- Holds the pinion shaft of a right-angle gearbox in line, and closes the gearbox.
- Datum: the point where the shaft axes cross; distances run out along the pinion's axis.
- Housing face at 31 mm, with a 76 x 46 mm opening to cover. M4 threads at ±44, ±15 mm; 4 mm dowels at ±44, 0.
- Two sealed 12 x 28 x 8 bearings, at 31 to 39 and 94 to 102 mm, with a loose spacer between their outer rings.
- Inside, the gear's back face is at 22.5 mm and its hub is 20 mm across.
- At one of the two places, a plate with a 34 mm bore is carried between 68.5 and 78 mm. A pulley web starts at 106 mm.
- Load: 1.2 kN on the inner bearing at full power, 2 kN at most. Gear thrust is outward, but the shaft mustn't drift inward either.
- Ten a year.

Both bearings must share one axis, so they sit in one through seat of 28 mm, cut from the flange side in a single set-up. The seat ends at a 2 mm lip with a 24 mm opening. Gear thrust passes through the bearings and spacer into that lip.

Inward drift would jam the teeth. A retaining-ring groove, 29.4 mm across, therefore holds the inner bearing. It needs metal just inside the housing face, so a 34 mm collar reaches 4 mm into the gear room. That leaves 4.5 mm to the gear. The ring must be a spiral one without lugs, 24.6 mm inside: the lugs of a common circlip leave no room for the gear's 20 mm hub.

The flange is 5 mm thick, 100 mm wide and 52 mm high in the middle, enough to cover the opening and its gasket. Dowel holes set the axis; the four 4.5 mm screw holes only clamp.

Outside, a 36 mm boss runs to 67 mm, and the rest is cut down to 33.95 mm to carry the plate. About 3 mm of wall remains round the outer bearing. The end at 104 mm clears the pulley web by 2 mm. It is milled from a 6061 block.

The part in build123d (millimetres):

```python
"""Pinion carrier."""

from collections import namedtuple
from build123d import *

Z = Vector(0, 0, 1)
BOTH = (1, -1)
PITCH = {2: 0.4, 3: 0.5, 4: 0.7, 5: 0.8, 6: 1, 8: 1, 12: 0.5, 24: 1.5}  # fine from M8 up
CLEAR = {3: 3.4, 4: 4.5, 5: 5.5, 6: 6.6}
LEAD_IN = 0.4
SLIP = 0.05  # play of a slip or bonded fit
REAM_ROOM = 0.6  # drilled beyond a blind reamed hole
Drilled = namedtuple("Drilled", "at along d depth tap sink ream through")


def drilled(at, along, d, depth, sink=0, ream=False, through=True):
    return Drilled(Vector(at), Vector(along), d, depth, 0, sink, ream, through)


AXIS_Z = 398
BELLY_Z = 350
RAIL = 25.4
FLOOR_Z = BELLY_Z + RAIL
B6001, B6901, B6000, B6900, B6800, B6701 = (12, 28, 8), (12, 24, 6), (10, 26, 8), (10, 22, 6), (10, 19, 5), (12, 18, 4)  # all sealed
PINION_SEAT, DRIVE_SEAT, INPUT_SEAT, MAST_SEAT, TIP_SEAT, SLIDER_SEAT = (size[1] - 0.01 for size in (B6001, B6901, B6000, B6900, B6800, B6701))  # M7
Mitre = namedtuple("Mitre", "module face bore key front back hub end")
TEE_GEAR = Mitre(2, 9, 12, 4, 15, 22.5, 20, 31)
TEE_FACE = TEE_GEAR.end
TEE_H = AXIS_Z - FLOOR_Z
TEE_MID = 26
TEE_MID_W = 44
TEE_BOLTS = [(s * 44, t * 15) for s in BOTH for t in BOTH]
TEE_DOWEL, DOWEL_XS = (4, 10), (44, -44)  # they place the pinion carrier
CARRIER_T, CARRIER_W, CARRIER_BOSS, CARRIER_END, CARRIER_LIP, CARRIER_WAY = 5, 100, 36, 102, 2, 24
CARRIER_COLLAR_D, CARRIER_COLLAR_L, CARRIER_GROOVE, CARRIER_GROOVE_W = 34, 4, 29.4, 1.3  # groove to DIN 472
CARRIER_MOUTH, CARRIER_GROOVE_AT = TEE_FACE - CARRIER_COLLAR_L, TEE_FACE - 1.2
REGISTER_D, REGISTER_AT = 34, 67  # the drive plate sits on the rear carrier, whose end reaches into the large pulley
CARRIER_HOLES = [drilled((x, z, TEE_FACE + CARRIER_T), -Z, CLEAR[4], CARRIER_T) for x, z in TEE_BOLTS]
CARRIER_DOWELS = [drilled((x, 0, TEE_FACE), Z, TEE_DOWEL[0], CARRIER_T, ream=True) for x in DOWEL_XS]


def facing(way, at=(0, 0, 0), x=None):
    """A place whose z points along way."""
    return Location(Plane(origin=at, x_dir=x, z_dir=way))


def rod(at, along, d, length, mode=Mode.ADD):
    with Locations(facing(along, at)):
        Cylinder(d / 2, length, align=(Align.CENTER, Align.CENTER, Align.MIN), mode=mode)


def quartered(*corners):
    """The corners of one quarter, mirrored about both axes."""
    return [(a * x, b * y) for a, b in ((1, 1), (-1, 1), (-1, -1), (1, -1)) for x, y in corners[::a * b]]


def drill(holes):
    for h in holes:
        rod(h.at, h.along, h.tap or h.d, h.depth, Mode.SUBTRACT)
        if h.tap and not h.through:
            rod(h.at, h.along, h.d, h.depth + 2 * PITCH[h.tap], Mode.SUBTRACT)
        if h.ream and not h.through:
            rod(h.at, h.along, h.d - 0.2, h.depth + REAM_ROOM, Mode.SUBTRACT)
        if h.sink:
            with Locations(facing(h.along, h.at)):
                Cone(h.sink / 2, 0, h.sink / 2, align=(Align.CENTER, Align.CENTER, Align.MIN), mode=Mode.SUBTRACT)


def lead_in(at, along, d):
    with Locations(facing(along, at)):
        Cone(d / 2 + LEAD_IN, d / 2, LEAD_IN, align=(Align.CENTER, Align.CENTER, Align.MIN), mode=Mode.SUBTRACT)


def seat(at, along, d, depth):
    rod(at, along, d, depth, Mode.SUBTRACT)
    lead_in(at, along, d)


with BuildPart() as part:
    with BuildSketch(Plane.XY.offset(TEE_FACE)):
        Polygon(*quartered((CARRIER_W / 2, TEE_H - 2), (TEE_MID_W - 10, TEE_MID)), align=None)
    extrude(amount=CARRIER_T)
    rod((0, 0, TEE_FACE), Z, CARRIER_BOSS, REGISTER_AT - TEE_FACE)
    rod((0, 0, TEE_FACE), Z, REGISTER_D - SLIP, CARRIER_END + CARRIER_LIP - TEE_FACE)
    rod((0, 0, TEE_FACE), -Z, CARRIER_COLLAR_D, CARRIER_COLLAR_L)
    seat((0, 0, CARRIER_MOUTH), Z, PINION_SEAT, CARRIER_END - CARRIER_MOUTH)
    rod((0, 0, CARRIER_GROOVE_AT), Z, CARRIER_GROOVE, CARRIER_GROOVE_W, Mode.SUBTRACT)
    rod((0, 0, CARRIER_END), Z, CARRIER_WAY, CARRIER_LIP, Mode.SUBTRACT)
    drill(CARRIER_HOLES + CARRIER_DOWELS)

result = part.part
```
